Under a harvest tray lies an opening of 580 × 250 mm, through which a robot's battery is changed, and this lid closes it against water. It presses on a flat foam seal around the opening. Eight M4 nuts sit below, at (±301, ±100) and (±105, ±135) mm from the centre. The tray stands on two runners, 540 mm long and 75 to 90 mm either side of the middle, and brings 200 N. Four plastic guides for the tray stand on the lid at (±53.5, ±111.5) mm, each held by a 2.9 mm screw from below. The lid is lifted out between walls 640 mm apart and rims 300 mm apart. We build 50 a year.

The lid has to overlap the seal and still come out between the rims. At 620 × 288 mm it covers 20 mm of seal at the ends and 19 mm at the sides, with 6 mm free at each rim.

It is plain 3 mm aluminium sheet. Each runner brings 100 N, 42.5 mm inside the opening's edge: 4,250 N mm over 540 mm of width gives about 5 MPa and a sag of about 0.4 mm. No ribs are needed, so it stays flat and is easily wiped.

The eight screw holes are 5.2 mm, to forgive the position of the nuts, and lie 9 mm from the edge. Four 3.4 mm holes take the guides' screws. These four lie inside the seal, and water on the lid would creep under a dry guide and through the 0.25 mm gap round its screw. So each guide is bedded on an unbroken ring of neutral-cure silicone sealant round its hole, after coating; a guide that is changed gets a fresh ring. The M4 nuts are open below, so their screws go in with thread locker, which also keeps water out of their threads; it must be put on afresh each time the lid is closed. It is laser cut and powder coated against wet fruit and sap.

The part in CadQuery (millimetres):

```python
"""Hatch. Battery, fuses, contactors and safety relay are changed through it."""

import cadquery as cq

SIDES = (-1, 1)
CLEAR = {2: 2.4, 2.5: 2.9, 3: 3.4, 4: 4.5, 5: 5.5, 6: 6.6, 8: 9}  # ISO 273 medium
FLOOR_T = 3
BASKET = (600, 290, 80)
HAND_HOLD = (130, 45)
HATCH = (620, 288)
HATCH_SCREWS = [(u * x, v * y) for x, y in ((301, 100), (105, 135)) for u in SIDES for v in SIDES]
BASKET_GUIDE, BASKET_PLAY = (20, 20), 1.5  # diameter and height of the tray's guides, and their play; they stand in the corners of two recesses for the hands, in the tray's long sides
BASKET_GUIDE_OFF = BASKET_GUIDE[0] / 2 + BASKET_PLAY
BASKET_GUIDES = [(u * (HAND_HOLD[0] / 2 - BASKET_GUIDE_OFF), v * (BASKET[1] / 2 - HAND_HOLD[1] + BASKET_GUIDE_OFF)) for u in SIDES for v in SIDES]


hatch = (
    cq.Workplane("XY")
    .box(HATCH[0], HATCH[1], FLOOR_T, centered=(True, True, False))
    .edges("|Z")
    .fillet(8)
    .faces(">Z")
    .workplane(origin=(0, 0, FLOOR_T))
    .pushPoints(HATCH_SCREWS)
    .hole(5.2)
    .faces(">Z")
    .workplane(origin=(0, 0, FLOOR_T))
    .pushPoints(BASKET_GUIDES)
    .hole(CLEAR[3])  # each guide is bedded on a ring of sealant, which keeps water out of its hole
)

result = hatch
```
